- Turns a crawler's camera head about its long axis, as the driven gear and the middle disc of a slip clutch.
- Runs loose on a 20 mm stainless spindle. The clutch turns the spindle, and slips at 1 N m.
- Clutch faces: a stainless washer of 26 mm on one side and a stainless plate of 32 mm on the other, both keyed to the spindle and greased, pressed together with 270 N.
- Driven by a stainless pinion of 17 teeth, module 0.5, 20° pressure angle, teeth 5 mm long, on centres of 22.75 mm.
- Room along the axis, outside the clutch faces: 6 mm.
- Slow: 20° a second. Sealed space, greased once.
- 200 a year.

Centres of 22.75 mm and a 17-tooth pinion leave 2 × 22.75 / 0.5 − 17 = 74 teeth.

At slip the teeth carry 1 N m / 18.5 mm = 54 N. With a face of 4 mm and a form factor of 0.43, the root sees 54 / (4 × 0.5 × 0.43) = 63 MPa, which brass takes. The 4 mm face also leaves the longer pinion 0.5 mm over at each end, so small errors along the axis don't narrow the mesh.

Brass C360 suits the other duty too: it slides on greased stainless without galling, as stainless on stainless might. Both sides are plain and flat, because they are the friction faces; a hub would only take up room. The bore is 20.04 mm, free to turn on the spindle.

The blank is turned and the teeth hobbed, 0.05 mm thin for backlash.

The part in CadQuery (millimetres):

```python
"""Roll gear."""

import math
import cadquery as cq

ROLL_BEARING = (20, 32, 7, 23.8)
ROLL_M = 0.5
ROLL_Z = 74
ROLL_FACE = 4
BACKLASH = 0.05


def polar(r, angle):
    return r * math.cos(math.radians(angle)), r * math.sin(math.radians(angle))


def spur_teeth(module, teeth):
    """Involute teeth of 20 degrees, one of them on +x."""
    pitch, pressure = module * teeth / 2, math.radians(20)
    base, root, tip = pitch * math.cos(pressure), pitch - 1.25 * module, pitch + module
    involute = lambda a: math.tan(a) - a
    half = lambda r: math.degrees((math.pi * module / 2 - BACKLASH) / (2 * pitch) + involute(pressure) - involute(math.acos(base / r)))
    step = 360 / teeth
    sketch = cq.Workplane("XY").moveTo(*polar(root, half(root) - step))
    for k in range(teeth):
        angle = k * step
        sketch = (
            sketch.lineTo(*polar(root, angle - half(root)))
            .threePointArc(polar(pitch, angle - half(pitch)), polar(tip, angle - half(tip)))
            .lineTo(*polar(tip, angle + half(tip)))
            .threePointArc(polar(pitch, angle + half(pitch)), polar(root, angle + half(root)))
        )
    return sketch.close()


ROLL_GEAR_BORE = ROLL_BEARING[0] + 0.04

result = (
    spur_teeth(ROLL_M, ROLL_Z)
    .extrude(ROLL_FACE)
    .faces(">Z")
    .workplane(origin=(0, 0, 0))
    .hole(ROLL_GEAR_BORE)
)
```
